Needed: the rotating disc of a spring-applied holding brake, 4,000 a year. Everything is centred on the shaft.
- It slides on a hub with 28 teeth of module 1.5, 20°, 45 mm over the tips and 38.25 at the roots. The hub's teeth are 7 mm long and, on the pitch circle, 0.05 mm thinner than half the pitch.
- A friction ring, 64 to 78 mm across and 1 mm thick, is bonded to each face.
- Three posts round it leave 79 mm free.
- One side faces the armature of an electromagnet, which must let the disc run free when it pulls away.
- Torque: 10.5 N m. Speed: 3,000 rpm.

The spacing of the clamping plates will be set to suit your thickness.

Next to a magnet's armature, a disc of plain steel could cling and drag. Stainless 304 is practically non-magnetic and does not rust under the bonded rings. The part is flat, so a laser cuts it in one pass, teeth included, and no die is needed for 4,000 a year.

The outside is 78 mm, level with the friction rings and 0.5 clear of the posts. The inner teeth have straight flanks, which clear the hub's curved ones and leave about 0.25 mm of play at the pitch circle, so the disc slides freely.

At 3 mm thick the teeth are lightly loaded: 10.5 N m / 21 mm = 500 N. If only seven teeth carry it, on about 2.5 × 3 mm each, the pressure is some 10 MPa.

The part in CadQuery (millimetres):

```python
"""Brake disc."""

from math import cos, degrees, pi, radians, sin, tan
import cadquery as cq

DISC_D = 78
DISC_T = 3
SPLINE_M, SPLINE_TEETH, SPLINE_PLAY = 1.5, 28, 0.2


def slope(angle):
    return tan(radians(angle))


def polar(r, angle):
    return r * cos(radians(angle)), r * sin(radians(angle))


def spline_points():
    """The inner teeth of the brake disc, with straight flanks that clear the hub's involutes."""
    pitch_r, step = SPLINE_M * SPLINE_TEETH / 2, 360 / SPLINE_TEETH
    half = lambda r: degrees((pi * SPLINE_M / 4 + SPLINE_PLAY / 2 - (r - pitch_r) * slope(17)) / r)
    inner, outer = pitch_r - 0.7 * SPLINE_M, pitch_r + 1.25 * SPLINE_M
    return [polar(r, k * step + side * half(r)) for k in range(SPLINE_TEETH) for r, side in ((inner, -1), (outer, -1), (outer, 1), (inner, 1))]


result = (
    cq.Workplane("XY")
    .circle(DISC_D / 2)
    .polyline(spline_points()).close()
    .extrude(DISC_T)
)
```
